Propeller for the right thruster of an underwater scooter that tows a swimmer.

- Thrust: at least 50 N forward at rest, from 0.6 N m at 3,300 rpm; peak torque 0.9 N m. It turns clockwise seen from behind.
- Datum: the rear end of the motor's boss, on the shaft axis; Z aft.
- Boss: 12 mm across. A loose-ended drive pin, 2 x 20 mm, crosses it at Z -4 and must not creep out.
- Motor rim: 41 mm across, ending at Z -8.
- Shaft: 5 mm, threaded M5, ending at Z 12. An M5 lock nut, 6.2 mm high, holds the propeller.
- Duct bore: 92.2 mm at the blades.
- For finger safety the blades stay between Z -4 and Z 10.
- Sea water, sand and weed.
- 10,000 a year of this hand.

Thrust from a small disc at fixed torque asks for blades that fill the bore. Four blades of 90 mm diameter leave 1.1 mm to the duct. A pitch of 78 mm suits 3,300 rpm; I estimate 58 N at rest, to be tested.

PA6-GF30 is stiff and doesn't corrode. Each blade carries about 15 N some 13 mm from its root. The root is about 24 mm long and 3 mm thick, so the stress is near 12 MPa.

The blades don't overlap seen along the axis, and the hub is relieved under them. The injection mould therefore opens straight, without slides.

The hub is 41.2 mm across, flush with the motor's rim. It is hollowed from both ends to a 3 mm web, which the nut clamps on the boss. A slot in front takes the drive pin. The slot is closed at both ends, 1 mm beyond the pin, so the pin can't work out.

The part in build123d (millimetres):

```python
"""Right propeller. Z runs aft from the hub's front face, which lies at Z -7.5 from the brief's datum.
strut_z, collar_z, hub_z, drive_pin_z and prop_z count from the thruster's mouth, 88 mm ahead of that datum."""

import math
from build123d import *

SIDES = (1, -1)
draft = 0.7
strut_z = 34
tube_l = 39
shaft_d = 5
collar_z = strut_z + tube_l
collar_l = 1.5
hub_z = collar_z + collar_l
hub_l = 13.5
hub_boss_d = 12
drive_pin_z = hub_z + 9.5
drive_pin_d = 2
drive_pin_l = 20
prop_r, prop_hub_r, prop_pitch, blades = 45, 20.6, 78, 4
prop_z, prop_l, prop_web = hub_z + 6, 21, 3
blade_rows = [(16, 9, 3.2), (26, 11.5, 2.8), (36, 13.5, 2.2), (46, 13, 1.6)]  # radius, half width, thickness


def rod(start, end, d, taper=0.0):
    """A round of diameter d at its start, narrowing by taper degrees toward its end."""
    way = Vector(end) - Vector(start)
    at, less = Plane(start, z_dir=way), way.length * math.tan(math.radians(taper))
    return Solid.make_cone(d / 2, d / 2 - less, way.length, at) if taper else Solid.make_cylinder(d / 2, way.length, at)


def post(at, z0, z1, d, taper=0.0):
    return rod((*at, z0), (*at, z1), d, taper)


def rib(a, b, root, z0, z1, taper=draft):
    """A drafted wall from a to b, as thick as root at z0."""
    way, less = Vector(b) - Vector(a), abs(z1 - z0) * math.tan(math.radians(taper))
    across = way.cross(Vector(0, 0, z1 - z0)).normalized()
    return Solid.make_wedge(way.length, abs(z1 - z0), root, less, less, way.length - less, root - less, Plane(Vector(*a, z0) - across * root / 2, way, across))


def blade_section(r, half_width, thick, hand):
    """A lens across the blade at radius r, on the helix of the pitch."""
    middle, rise, edge = prop_l / 2, hand * half_width * prop_pitch / (2 * math.pi * r), 0.45
    ends = [Vector(r, s * half_width, middle + s * rise) for s in SIDES]
    arcs = [Edge.make_spline([ends[0] + (0, 0, s * edge), Vector(r, 0, middle + s * thick / 2 * math.hypot(1, rise / half_width)), ends[1] + (0, 0, s * edge)], parameters=[0, 1, 2]) for s in SIDES]
    return Wire([*arcs, *(Edge.make_line(p + (0, 0, edge), p - (0, 0, edge)) for p in ends)])


def under_blades(hand):
    """The room between each blade's chords and the hub's front face."""
    rows = []
    for r, half_width, _ in blade_rows:
        wide = half_width + 0.6
        rise = hand * wide * prop_pitch / (2 * math.pi * r)
        rows.append(Wire.make_polygon([(r, wide, prop_l / 2 + rise), (r, -wide, prop_l / 2 - rise), (r, -wide, -1), (r, wide, -1)]))
    room = Solid.make_loft(rows)
    return [room.rotate(Axis.Z, a) for a in range(0, 360, 360 // blades)]


hand = 1

web_z, pin_z = hub_z + hub_l - prop_z, drive_pin_z - prop_z
with BuildPart() as blade:
    add(Solid.make_loft([blade_section(*row, hand) for row in blade_rows]))
    with BuildSketch(Plane.XY):
        Circle(prop_r)
        Rectangle(2 * prop_r, 2 * prop_r, align=(Align.MIN, Align.CENTER), mode=Mode.INTERSECT)
        Circle(prop_hub_r - 1.6, mode=Mode.SUBTRACT)
    extrude(amount=prop_l, mode=Mode.INTERSECT)
with BuildPart() as propeller:
    add(post((0, 0), 0, prop_l, 2 * prop_hub_r, 1))
    add(under_blades(hand), mode=Mode.SUBTRACT)
    add(post((0, 0), prop_l, 0, 2 * prop_hub_r - 0.9, 1))
    add([blade.solid().rotate(Axis.Z, a) for a in range(0, 360, 360 // blades)])
    add([post((0, 0), web_z, -1, 2 * prop_hub_r - 6, -draft), post((0, 0), web_z + prop_web, prop_l + 1, 2 * prop_hub_r - 6, -draft)], mode=Mode.SUBTRACT)
    add([post((0, 0), web_z + 1, 0, hub_boss_d + 8, draft), rib((-drive_pin_l / 2 - 2.6, 0), (drive_pin_l / 2 + 2.6, 0), drive_pin_d + 3.4, web_z + 1, 0)])
    add(post((0, 0), web_z, -1, hub_boss_d + 0.3, -draft), mode=Mode.SUBTRACT)
    add(rib((-drive_pin_l / 2 - 1, 0), (drive_pin_l / 2 + 1, 0), drive_pin_d + 0.35, -1, pin_z + 2), mode=Mode.SUBTRACT)
    add(post((0, 0), 0, prop_l, shaft_d + 0.2), mode=Mode.SUBTRACT)

result = propeller.part
```
